One side wall of the welded chassis of an indoor pallet stacker; 150 a year. x runs aft from the chassis front, z up from the floor (mm).

- Joins a drive plate (z 265–285), bulkheads (x 397–403, 728–734), foot plate (z 80–105, aft of 734), deck (z 1346–1350) and a rim plate (z 25–50, ahead of 397).
- A battery 300 long and 720 high, centred at x 565.5 on z 180, rolls out through it; its leads need 150 above.
- A scanner looks out below z 265, ahead of x 200.
- Mast bolt, M16 of class 10.9, at (987, 1233): 6 kN aft. Its 40 mm washer, 2 mm eccentric, turns to set the mast fore and aft. It lies within this wall and bears on an 8 mm pad welded to the wall's inner face.
- Charger base: M6 at x 46 and 384, z 393 and 519; terminals at (222, 411) and (222, 501).
- Hand access near (165, 750), its cover on M5 at (121, 602) and (121, 902).
- Cable ties at (337, 904), (375, 880); sensor lead at (1062.5, 128).
- 6 kN vertical shear crosses the battery bay.
- The lift carriage passes aft of x 1175.

The wall is one flat profile full of openings, so I laser cut it from 8 mm S355 and drill and tap the small holes in a jig. Eight millimetres gives the M6 screws a full thread without weld nuts.

The battery opening is 320 x 917 mm, 10 mm clear at each side of the battery. It leaves a 150 mm strip below. If that strip took all the shear, it would see 6000 × 160 / (8 × 150² / 6) = 32 MPa.

At the mast bolt I cut an upright slot, 40.3 mm wide and 8 mm longer than that. The eccentric washer is free to move up and down, so turning it shifts the mast only fore and aft. Tightened to 100 kN, the bolt holds 0.1 × 100 = 10 kN by friction, and the slot's flank backs it up if it slips. The round washer meets the straight flank on a line 8 mm long, at 0.418 × √(6000 × 210000 / (8 × 20)) = 1170 MPa, and S355 starts to yield there at about 600. The flank would bed in until the contact is 6000 / (8 × 355) = 2.1 mm wide, a dent of 0.03 mm. That will do for a backstop, but not for a load that comes at every lift, so the bolt must be kept tight.

Ahead of x = 200 the plate stops at z = 285 and stands on the drive plate, which leaves the scanner's view open.

The model, in OpenSCAD:

```openscad
// Near side plate.

$fn = 96;

BODY_END = 1145;
SIDE_T = 8;
GROUND = 25;
GUARD_T = 25;
SLOT_Z = GROUND + GUARD_T;
SLOT_END = 200;
SIDE_TOP = 1362;
REAR_TOP = 1285;
BULKHEAD_T = 6;
FRONT_WALL_X = 397;
REAR_WALL_X = 728;
BATTERY_X = (FRONT_WALL_X + BULKHEAD_T + REAR_WALL_X) / 2;
BATTERY_Z = 175;
OPENING_TOP = 1092;
OPENING_W = 320;
DRIVE_PLATE_Z = 265;
DRIVE_PLATE_T = 20;
BAY_Z = DRIVE_PLATE_Z + DRIVE_PLATE_T;
HOOD_BACK = 660;
ACCESS_X = 100;
ACCESS_SCREWS = [[121, 602], [121, 902]];
CHARGE_X = 222;
CHARGE_Z = 456;
BAR_DZ = 45;
SADDLES = [[337, 904], [375, 880]];
BASE_SCREWS = [for (x = [-176, 162], z = [-63, 63]) [x, z]];
MAST_BOLT = [987, 1233];
ECCENTRIC_D = 40;
ECCENTRIC_THROW = 2;
ECCENTRIC_PLAY = 0.3;
SENSOR_WAY_D = 22;
SIDE_CELL_WAY = [1062.5, 128];
CLEAR_5 = 5.5;
BAR_CENTRES = [[0, -BAR_DZ], [0, BAR_DZ]];

function unit(v) = v / norm(v);

// The points of a corner at p, rounded between the directions a and b.
function corner_arc(p, a, b, r) =
    let (
        half = acos(a * b) / 2,
        centre = p + unit(a + b) * r / sin(half),
        start = p + a * r / tan(half) - centre,
        from = atan2(start[1], start[0]),
        sweep = sign(cross(b, a)) * (180 - 2 * half),
        steps = ceil($fn * abs(sweep) / 360)
    )
    [for (i = [0 : steps]) centre + r * [cos(from + sweep * i / steps), sin(from + sweep * i / steps)]];

// A face through corners [x, y] or [x, y, radius].
module outline(corners) {
    n = len(corners);
    points = [for (c = corners) [c[0], c[1]]];
    polygon([
        for (k = [0 : n - 1])
            let (
                p = points[k],
                r = len(corners[k]) > 2 ? corners[k][2] : 0,
                a = unit(points[(k + n - 1) % n] - p),
                b = unit(points[(k + 1) % n] - p)
            )
            each (r > 0 ? corner_arc(p, a, b, r) : [p])
    ]);
}

module rect(x, y, r = 0) {
    outline([[x[0], y[0], r], [x[1], y[0], r], [x[1], y[1], r], [x[0], y[1], r]]);
}

module holes(d, points) {
    for (p = points)
        translate(p) circle(d = d);
}

module profile() {
    difference() {
        outline([
            [SLOT_END, SLOT_Z], [FRONT_WALL_X, SLOT_Z], [FRONT_WALL_X, GROUND],
            [BODY_END, GROUND, 5], [BODY_END, REAR_TOP, 20],
            [HOOD_BACK + 42, REAR_TOP, 15], [HOOD_BACK + 10, SIDE_TOP, 15],
            [FRONT_WALL_X, SIDE_TOP], [0, SIDE_TOP - 14, 30],
            [0, BAY_Z], [SLOT_END, BAY_Z]
        ]);
        rect([BATTERY_X - OPENING_W / 2, BATTERY_X + OPENING_W / 2], [BATTERY_Z, OPENING_TOP], 4);
        translate(MAST_BOLT)
            hull()
                holes(ECCENTRIC_D + ECCENTRIC_PLAY, [[0, -2 * ECCENTRIC_THROW], [0, 2 * ECCENTRIC_THROW]]);
        outline([
            [ACCESS_X + 15, 625, 8], [ACCESS_X + 72, 625, 8],
            [ACCESS_X + 122, 880, 8], [ACCESS_X + 15, 880, 8]
        ]);
        holes(5, ACCESS_SCREWS);
        holes(CLEAR_5, SADDLES);
        translate([CHARGE_X, CHARGE_Z]) {
            holes(6, BASE_SCREWS);
            holes(32, BAR_CENTRES);
        }
        holes(SENSOR_WAY_D, [SIDE_CELL_WAY]);
    }
}

rotate([90, 0, 0])
    linear_extrude(height = SIDE_T, center = true)
        profile();
```
